Design the clamp that fixes a grip to the end of a 22.2 mm handlebar. Heights are from its own outer face, the outermost point of the bicycle's control.

It acts on the end of the grip's plastic tube, which is 26.9 mm outside and 22.4 mm inside, lies between 2 and 8 mm and is slotted so that it can close. At 8 mm the rubber begins, 15.7 mm in radius, with the rider's palm on it; nothing sharp or proud there, please. The clamp must also keep in a bar plug, whose flange is 26 mm across and lies between 1 and 2 mm, and whose face is 24.3 mm across.

The grip must not turn under 5 N m. Fitted and removed with a hex key. Light, since the whole control has a mass limit; it falls on rocks and lives in rain and salt. Quantity: 50,000 a year.

A slit ring drawn shut by one screw presses the tube on the bar all round. In aluminium 6061-T6 it weighs about 10 g, against some 28 g in steel. It is forged, with draft and rounded edges, then bored, drilled, tapped, slit and anodised.

The ring is 8 mm high, widest near the outer face at 18.5 mm radius, and falls to about 15.8 mm where it meets the rubber. A lip 1 mm thick with a 24.8 mm opening holds the plug's flange.

In front and below, a lug 24 mm wide takes an M3 x 16 screw, tightened to 1 N m. The head is sunk just below the lug's side, clear of the hand, and 6.5 mm of thread engage. The slit is 3 mm wide. Taking up the play to the bar closes it by some 1.3 mm at the bore, and loose parts need more. I estimate 7 N m of hold in that worst case, which a test must confirm.

The lug misses the wish for nothing proud beside the rubber: it stands 4.4 mm above it there, and nearly 7 mm at its corners. At the back that would be under the palm, so the lug is turned forward and down, away from it; the little finger may still feel it. Under the palm the ring is round and meets the rubber at about 15.8 mm radius, against the rubber's 15.7 mm. The ring clamps at any angle, so the fitting instructions must show this one.

The model, in FreeCAD:

```python
"""Outboard ring."""

import math

import FreeCAD as App
import Part
from FreeCAD import Vector

RING_H, RING_EDGE, RING_PARTING, FORGE_DRAFT = 8, 0.8, 2, 4
OUTER_RING = (17.4, 18.6, 15.8)  # radius at the foot, the parting and the top
OUTER_BORE_R = 13.5
LUG_W, LUG_L, LUG_R, LUG_Y, SLIT_W, SCREW_Z = 24, 10.5, 2.5, 20.5, 3, 4  # clamp lug, built at the back
LUG_TURN = -135  # degrees about the bar, from the back to forward and down, away from the palm; x is down on a right-hand grip
SCREW_X, SCREW_Y = 8, 16  # its seat, as close to the bore as its hole allows
SCREW_D, SCREW_HOLE, SCREW_RECESS = 3, 3.4, 6  # M3, sunk clear of the hand and tightened to 1 N m
LIP_R = 12.4
LIP_H = 1


def lug_outline(z):
    x = LUG_W / 2 - LUG_R
    front, back = LUG_Y - LUG_L + LUG_R, LUG_Y - LUG_R
    corners = [Vector(-x, front, z), Vector(x, front, z), Vector(x, back, z), Vector(-x, back, z)]
    draft = abs(z - RING_PARTING) * math.tan(math.radians(FORGE_DRAFT))
    return Part.makePolygon(corners + corners[:1]).makeOffset2D(LUG_R - draft)


def ring_forging(radii):
    foot, widest, top = radii
    ring = Part.makeCone(foot, widest, RING_PARTING).fuse(
        Part.makeCone(widest, top, RING_H - RING_PARTING, Vector(0, 0, RING_PARTING))
    )
    ring = ring.makeFillet(RING_EDGE, [e for e in ring.Edges if isinstance(e.Curve, Part.Circle)])
    ring = ring.rotated(Vector(0, 0, 0), Vector(0, 0, 1), 90)  # seam at the back, where the slit removes it
    lug = Part.makeLoft([lug_outline(z) for z in (0, RING_PARTING, RING_H)], True, True)
    rims = [e for e in lug.Edges if min(abs(e.CenterOfMass.z), abs(e.CenterOfMass.z - RING_H)) < 0.01]
    lug = lug.makeFillet(RING_EDGE - 0.1, rims)
    return ring.fuse(lug)


ring = ring_forging(OUTER_RING)
ring = ring.cut(Part.makeCylinder(OUTER_BORE_R, RING_H - LIP_H, Vector(0, 0, LIP_H)))
ring = ring.cut(Part.makeCylinder(LIP_R, RING_H))
slit_corner = Vector(-SLIT_W / 2, SCREW_Y - LUG_Y / 2, SCREW_Z - RING_H)
ring = ring.cut(Part.makeBox(SLIT_W, LUG_Y, 2 * RING_H, slit_corner))
for x, d, side in ((SCREW_X, SCREW_RECESS, 1), (0, SCREW_HOLE, 1), (0, SCREW_D, -1)):
    ring = ring.cut(Part.makeCylinder(d / 2, LUG_W, Vector(x, SCREW_Y, SCREW_Z), Vector(side, 0, 0)))

result = ring.removeSplitter().rotated(Vector(0, 0, 0), Vector(0, 0, 1), LUG_TURN)
Part.show(result)
```
